The mast carries a clamp bar down onto the top of a canvas. It slides along an easel's lid; measure from the lid's hinge end, and up from its face.

Two beech guides stand 40 mm apart. Their facing grooves run from 4.1 to 9.9 mm up, with bottoms 52 mm apart. In wet weather the groove bottoms close in by 0.4 mm in all. The canvas shelf bridges the guides, and the mast must pass under it, through an opening 40 mm wide that reaches 19.5 mm up. An M5 coach bolt at 516 mm holds the mast down on the lid; its head is 13.6 mm wide and 3.3 mm high, its square neck 5.48 mm. The canvas lies on the mast's front face and must not touch the head.

The clamp bar, 22 mm deep, sits at the top end; its lower face must reach 900 mm. Stowed, nothing may pass 605 mm. The canvas weighs 30 N. We make 2,000 a year.

Reach and stowing settle the length. At 558 mm, with a slot centred from 63 to 500 mm from its own lower end, the mast rises until the clamp bar's lower face is at 987 mm, and stows with its top at 576 mm.

It is straight-grained beech, 38 mm wide and 18.5 mm thick, with a 6 × 5 mm tongue on each side. Over the tongues it measures 50 mm, which leaves 2 mm in the grooves. That looks loose, but 50 mm of beech can grow about 1.1 mm in the wet while the guides close by 0.4 mm, and the mast must still slide.

The slot is 5.7 mm wide, so the bolt's square neck cannot turn. A recess along it, 14.5 mm wide and 3.5 mm deep, sinks the head below the canvas. Two countersunk holes near the top take screws from behind into the clamp bar.

CAD program (FreeCAD, mm):

```python
"""Mast. x runs from the mast's own lower end, not from the lid's hinge end; z runs up from the lid's face."""

import FreeCAD as App
import Part
from FreeCAD import Vector

HANDS = (1, -1)
SLOT_W = 5.7
GUIDE_T = 14
MAST_L = 558
MAST_W = 38
MAST_T = 18.5
MAST_SLOT = (63, 500)
TONGUE_W, TONGUE_T = 6, 5
CLAMP_SCREW_X = 10
CLAMP_SCREW_Y = 6
SPOT_D, HEAD_SINK = 14.5, 3.5  # sinks a coach bolt's head
TONGUE_Z = (GUIDE_T - TONGUE_T) / 2
HALF_MAST = [(MAST_W / 2, 0), (MAST_W / 2, TONGUE_Z), (MAST_W / 2 + TONGUE_W, TONGUE_Z),
             (MAST_W / 2 + TONGUE_W, TONGUE_Z + TONGUE_T), (MAST_W / 2, TONGUE_Z + TONGUE_T), (MAST_W / 2, MAST_T)]
MAST_SECTION = HALF_MAST + [(-y, z) for y, z in reversed(HALF_MAST)]

section = Part.makePolygon([Vector(0, y, z) for y, z in MAST_SECTION + MAST_SECTION[:1]])
part = Part.Face(section).extrude(Vector(MAST_L, 0, 0))

for width, depth in ((SPOT_D, HEAD_SINK), (SLOT_W, MAST_T)):  # the recess keeps the bolt's head clear of the canvas
    r = width / 2
    x0, x1 = MAST_SLOT
    a, b = Vector(x0, -r, MAST_T), Vector(x1, -r, MAST_T)
    c, d = Vector(x1, r, MAST_T), Vector(x0, r, MAST_T)
    outline = Part.Wire([
        Part.LineSegment(a, b).toShape(),
        Part.Arc(b, Vector(x1 + r, 0, MAST_T), c).toShape(),
        Part.LineSegment(c, d).toShape(),
        Part.Arc(d, Vector(x0 - r, 0, MAST_T), a).toShape(),
    ])
    slot = Part.Face(outline).extrude(Vector(0, 0, -depth))
    part = part.cut(slot)

for h in HANDS:
    pos = Vector(MAST_L - CLAMP_SCREW_Y, h * CLAMP_SCREW_X, 0)
    part = part.cut(Part.makeCylinder(3.4 / 2, MAST_T, pos))
    part = part.cut(Part.makeCone(6 / 2, 0, 6 / 2, pos))

result = part
Part.show(result)
```
